This is the pressure body of a pneumatic pallet stopper; we need 3,000 a year. Datum: centre of its top face, depths downward, port side at −y.

- **Flange, on top:** 49.92 mm spigot, 13 mm deep; four M8 screws on a 46 mm square; two air passages at x ±8.5, y −32.3, each sealed by a 6 x 1.5 O-ring.
- **Piston:** 50 mm bore, 34 mm long over its pads, stroke 30 mm. Lowered, its 8 mm wear ring covers depths 64.7 to 72.7.
- **Bottom cap:** 7.5 mm high, 49.92 mm diameter with a 50.92 mm rim, carried by a DIN 472 51 x 2 circlip.

The left passage feeds the upper chamber, the right one the lower. Both also need G1/8 ports from below. Three sides take 6.4 mm slot-in switches. Loads are 10 bar inside and briefly 8.4 kN sideways from the wear ring, 39 mm down. It works indoors, in oil mist.

The lengths add up from the top: 13 for the spigot, 34 for the piston, 30 of stroke, 7.5 for the cap, 2 for the circlip and a 4.5 mm land below it, so 91 mm.

Switch slots and air passages run lengthwise, which suits an extruded profile in 6063-T6, sawn, machined and anodised. Two T-slots lie on each of three sides of the 64 mm body. Their corners leave 3.8 mm to the bore and the screw threads 3.5 mm, so 10 bar give 1 × 25 / 3.5 = 7.1 MPa. The fourth side carries a rib, 7 mm proud, with both 5 mm passages.

A cross hole joins each passage to its chamber, and its outer end widens to 4 mm for a sealing plug. The lower hole, 69.5 mm down, lies behind the lowered wear ring. A scallop 1.3 mm deep in the bore leads its air below that ring.

At the foot the bore opens to 51 mm for the cap's rim. A 30° cone above leads the cap's O-ring in.

The part in FreeCAD (millimetres):

```python
"""Barrel. The origin is the centre of its foot, z upward; the brief's datum, the top face, lies at z = 91."""

import math
import FreeCAD as App
import Part
from FreeCAD import Vector

Z = Vector(0, 0, 1)
SIDES = (-1, 1)


def tan(angle):
    return math.tan(math.radians(angle))


BORE = 50
EDGE = 0.5  # usual chamfer
M8 = (8, 1.25)
G18 = (9.728, 0.907)  # air ports, ISO 228 G1/8
RECESS_D, RECESS_H = 9, 1.15  # for the passage rings
BARREL_W, BARREL_H = 64, 91
BARREL_CORNER, BARREL_FLAT = 27.5, 16.1  # the sides curve in from BARREL_FLAT to this half width
RIB_Y, RIB_FACE, RIB_ROOT = -39, 26.6, 33
SLOT_AT, SLOT_MOUTH, SLOT_W, SLOT_DEPTH, SLOT_LIP = 13.4, 5.3, 6.5, 5, 1.2  # T-slots for 6.4 mm piston switches
PROFILE_R = 0.4
SCREW_PITCH, PORT_X = 46, 8.5
SCREW_THREAD_H = 19
PASSAGE_Y, PASSAGE_D = -32.3, 5  # air passages down the rib
CROSS_HOLES = ((-PORT_X, 76), (PORT_X, 21.5))  # x, z: into the upper and the lower chamber
EXPANDER_D = 4
CROSS_D, EXPANDER_L = 3, 3.8
BYPASS_D, BYPASS_DEPTH, BYPASS_Z, BYPASS_H = 12, 1.3, 14.5, 9  # a scallop in the bore leads the air from the lower cross hole past the wear ring
FOOT_PORT_H = 11
FOOT_PORT_DRILL = 13
CAP_SEAT_D, CAP_SEAT_H = 51, 8.3  # a cone above it leads the cap's O-ring into the bore
CLIP_GROOVE_D = 54
CLIP_GROOVE_W = 2.15
CLIP_Z = 4.5
BYPASS_AT = Vector(PORT_X, -math.sqrt((BORE / 2) ** 2 - PORT_X**2), 0).normalize() * ((BORE - BYPASS_D) / 2 + BYPASS_DEPTH)


def half_section(*points):
    """The (radius, z) outline of a turned piece."""
    corners = [Vector(r, 0, z) for r, z in points]
    return Part.Face(Part.makePolygon(corners + corners[:1]))


def band(inner_d, outer_d, z, height):
    """The section of a ring or groove."""
    return half_section((inner_d / 2, z), (outer_d / 2, z), (outer_d / 2, z + height), (inner_d / 2, z + height))


def drilled(*steps, mouth=EDGE, point=140):
    """A hole from z = 0 downward: (diameter, depth) steps, a chamfered mouth and the drill's point."""
    (d, depth), points = steps[0], [(0, 0)]
    points += [(d / 2 + mouth, 0), (d / 2, -mouth), (d / 2, -depth)] if mouth else [(d / 2, 0), (d / 2, -depth)]
    for d, deeper in steps[1:]:
        points += [(d / 2, -depth), (d / 2, -deeper)] if points[-1] != (d / 2, -depth) else [(d / 2, -deeper)]
        depth = deeper
    return half_section(*points, (0, -depth - d / 2 / tan(point / 2))).revolve(Vector(), Z, 360)


def tapped(thread, depth, drill, mouth=0.3):
    return drilled((thread[0], depth), (round(thread[0] - thread[1], 1), drill), mouth=mouth)


def facing(at, way):
    """The place of something whose z axis points that way."""
    return App.Placement(at, App.Rotation(Z, way))


def bowed_square(width, flat, corner):
    """A square whose left and right sides curve in towards its corners."""
    half = width / 2
    radius = ((half - corner) ** 2 + (half - flat) ** 2) / (2 * (half - corner))
    angle = math.asin((half - flat) / radius) / 2
    x, y = half - radius + radius * math.cos(angle), flat + radius * math.sin(angle)  # middle of the curve
    outline = [
        Part.LineSegment(Vector(-corner, half, 0), Vector(corner, half, 0)),
        Part.Arc(Vector(corner, half, 0), Vector(x, y, 0), Vector(half, flat, 0)),
        Part.LineSegment(Vector(half, flat, 0), Vector(half, -flat, 0)),
        Part.Arc(Vector(half, -flat, 0), Vector(x, -y, 0), Vector(corner, -half, 0)),
        Part.LineSegment(Vector(corner, -half, 0), Vector(-corner, -half, 0)),
        Part.Arc(Vector(-corner, -half, 0), Vector(-x, -y, 0), Vector(-half, -flat, 0)),
        Part.LineSegment(Vector(-half, -flat, 0), Vector(-half, flat, 0)),
        Part.Arc(Vector(-half, flat, 0), Vector(-x, y, 0), Vector(-corner, half, 0)),
    ]
    return Part.Face(Part.Wire([piece.toShape() for piece in outline]))


def barrel_profile():
    """The outside of the extrusion."""
    half = BARREL_W / 2
    body = bowed_square(BARREL_W, BARREL_FLAT, BARREL_CORNER).extrude(Z * BARREL_H)
    rib = Part.Face(Part.makePolygon([Vector(-RIB_ROOT / 2, -half, 0), Vector(-RIB_FACE / 2, RIB_Y, 0), Vector(RIB_FACE / 2, RIB_Y, 0),
                                      Vector(RIB_ROOT / 2, -half, 0), Vector(-RIB_ROOT / 2, -half, 0)]))
    body = body.fuse(rib.extrude(Z * BARREL_H)).removeSplitter()
    for angle in (0, 90, 180):
        for y in (-SLOT_AT, SLOT_AT):
            mouth = Part.makeBox(2 * SLOT_DEPTH, SLOT_MOUTH, BARREL_H, Vector(half - SLOT_DEPTH, y - SLOT_MOUTH / 2, 0))
            slot = Part.makeBox(SLOT_DEPTH - SLOT_LIP, SLOT_W, BARREL_H, Vector(half - SLOT_DEPTH, y - SLOT_W / 2, 0))
            body = body.cut(mouth.fuse(slot).removeSplitter().rotated(Vector(), Z, angle))
    body = body.removeSplitter()

    def upright(shape):
        return [e for e in shape.Edges if e.BoundBox.ZLength > BARREL_H / 2]

    body = body.makeFillet(2 * PROFILE_R, [e for e in upright(body) if e.CenterOfMass.y < -half + 0.01])
    return body.makeFillet(PROFILE_R, [e for e in upright(body)
                                       if max(abs(e.CenterOfMass.x), abs(e.CenterOfMass.y)) < half - SLOT_DEPTH + 0.01])


barrel = barrel_profile()
r, seat = BORE / 2, CAP_SEAT_D / 2
bore = half_section((0, 0), (seat + EDGE, 0), (seat, EDGE), (seat, CAP_SEAT_H), (r, CAP_SEAT_H + (seat - r) / tan(30)), (r, BARREL_H - EDGE * 2),
                    (r + 2 * EDGE * tan(30), BARREL_H), (0, BARREL_H))
barrel = barrel.cut(bore.revolve(Vector(), Z, 360))
barrel = barrel.cut(band(BORE, CLIP_GROOVE_D, CLIP_Z, CLIP_GROOVE_W).revolve(Vector(), Z, 360))
barrel = barrel.cut(Part.makeCylinder(BYPASS_D / 2, BYPASS_H, BYPASS_AT + Z * BYPASS_Z))
for x in SIDES:
    for y in SIDES:
        barrel = barrel.cut(tapped(M8, SCREW_THREAD_H, BARREL_H).translated(Vector(x * SCREW_PITCH / 2, y * SCREW_PITCH / 2, BARREL_H)))
for side in SIDES:
    at = Vector(side * PORT_X, PASSAGE_Y, 0)
    barrel = barrel.cut(Part.makeCylinder(PASSAGE_D / 2, BARREL_H, at))
    barrel = barrel.cut(Part.makeCylinder(RECESS_D / 2, RECESS_H, at + Z * (BARREL_H - RECESS_H)))
    # lower ports
    barrel = barrel.cut(tapped(G18, FOOT_PORT_H, FOOT_PORT_DRILL).transformed(facing(at, Vector(0, 0, -1)).toMatrix()))
for x, z in CROSS_HOLES:
    hole = drilled((EXPANDER_D, EXPANDER_L), (CROSS_D, -RIB_Y - r + 2 * CROSS_D), mouth=0.3)
    barrel = barrel.cut(hole.transformed(facing(Vector(x, RIB_Y, z), Vector(0, -1, 0)).toMatrix()))

result = barrel.removeSplitter()
Part.show(result)
```
